At a robot's elbow, the outer arm turns on a crossed roller bearing, and a strain wave gear drives it against the inner arm. The hub ties the gear's cup and the bearing's inner ring to the inner arm. Heights are from the floor of the recess in that arm.

- Inner arm: recess 70 mm in diameter, 5.8 deep; eight M5 screws from below at radius 27, at 0° and every 45°; a 5 mm dowel at radius 27, 22.5°.
- Bearing 70 × 100 × 13: inner ring from 6 to 19, to be clamped against the arm through a 0.2 mm shim, which is picked so that the ring is nipped by 0.02 mm when the hub meets the recess's floor. That ring is 83 mm outside.
- Gear cup: seats at 23; boss 40 mm in diameter; eight M6 screws from above at radius 15, at 0° and every 45°. A 20 mm pilot below the boss centres it, within 0.025 mm of the bearing's axis.
- Torque 115 N m at peak; tilting moment 53 N m.
- The gear's grease must not reach the arm.
- 1,200 a year.

Everything here is round and shares one axis, so I turn it from 6061-T6, with the bearing seat and the 20 mm pilot bore cut in one chucking. That keeps the cup central to the bearing.

The body is 70 mm in diameter, a few microns under, and fits both the arm's recess and the bearing. A shoulder 79 mm wide and 4 mm high clamps the inner ring and stays inside its 83 mm. Overall height is 23 mm.

The torque passes by friction. At the M5 screws it is 115 / 0.027 / 8 = 530 N each, which asks about 5.3 kN of clamping per screw at a friction of 0.1. The two rings of drilled holes overlap in height, but 7 mm of metal stays between them.

All threads are blind, so grease from the bore can leave only through the joint at the bottom. An O-ring in a face groove, inside the M5 screws, closes that.

CAD program (CadQuery, mm):

```python
"""J2 hub."""

import math
import cadquery as cq

PITCH = {3: 0.5, 4: 0.7, 5: 0.8, 6: 1, 8: 1.25}
TAP_DRILL = {3: 2.5, 4: 3.3, 5: 4.2, 6: 5, 8: 6.8}
CLOSE = 0.005  # off the diameter of the body, which centres the gear; it and its seats are finished to gauges, and a tight one goes in with its seat warmed
DOWEL_D = 5
TIGHT = 0.02
CORD, GROOVE_W, GROOVE_DEPTH = 1.5, 1.984, 1.15  # O-rings and their face grooves


def polar(radius, angle):
    return radius * math.cos(math.radians(angle)), radius * math.sin(math.radians(angle))


def circle_of(radius, count, start=0):
    return [polar(radius, start + 360 * k / count) for k in range(count)]


J2_GEAR_BORE, J2_CUP_SCREWS, J2_CUP_SCREW = 20, circle_of(15, 8), 6
J2_BEARING = (70, 100, 13)
HUB_SHOULDER = 4
J2_HUB_RING = 36
Z_RING = 405
RING_LIP = 3
Z_J2_BEARING = Z_RING + RING_LIP
Z_J2_HUB, J2_SHOULDER_R = Z_J2_BEARING - 6, 39.5
Z_J2_CUP = Z_J2_BEARING + J2_BEARING[2] + HUB_SHOULDER
J2_HUB_SCREWS, J2_HUB_DOWEL = circle_of(27, 8), [polar(27, 22.5)]
J2_HUB_H = Z_J2_CUP - Z_J2_HUB


def drilled_depth(kind, size, depth):
    """How deep a blind hole's pilot drill goes at its full diameter."""
    return depth + (3 * PITCH[size] if kind == "tap" else 1.5)


def pilot_drill(kind, size):
    return TAP_DRILL[size] if kind == "tap" else round(size - 0.2, 1)


def hole_tool(kind, size, face, way, depth):
    """What the drill and the tap or reamer of a hole take away."""
    r, core = size / 2, pilot_drill(kind, size) / 2
    deep = drilled_depth(kind, size, depth)
    wall = [(0, 0), (r, 0), (r, depth), (core, depth), (core, deep), (0, deep + core / math.tan(math.radians(59)))]
    return (
        cq.Workplane("XZ")
        .polyline([(radius, face + way * z) for radius, z in wall])
        .close()
        .revolve(360, (0, 0, 0), (0, 1, 0))
    )


hub = (
    cq.Workplane("XY")
    .circle(J2_BEARING[0] / 2 - CLOSE / 2)
    .extrude(J2_HUB_H - HUB_SHOULDER)
    .faces(">Z")
    .workplane()
    .circle(J2_SHOULDER_R)
    .extrude(HUB_SHOULDER)
    .faces(">Z")
    .workplane()
    .hole(J2_GEAR_BORE)
    .faces("<Z or >Z")
    .edges()
    .chamfer(0.5)
)

for at, tool in [
    (J2_HUB_SCREWS, hole_tool("tap", 5, 0, 1, 11.5)),
    (J2_HUB_DOWEL, hole_tool("dowel", DOWEL_D - TIGHT, 0, 1, 8)),
    (J2_CUP_SCREWS, hole_tool("tap", J2_CUP_SCREW, J2_HUB_H, -1, 9)),
]:
    for x, y in at:
        hub = hub.cut(tool.translate((x, y, 0)))

groove_r = (J2_HUB_RING + CORD) / 2
ring_groove = (
    cq.Workplane("XY")
    .circle(groove_r + GROOVE_W / 2)
    .circle(groove_r - GROOVE_W / 2)
    .extrude(GROOVE_DEPTH)
)

result = hub.cut(ring_groove)
```
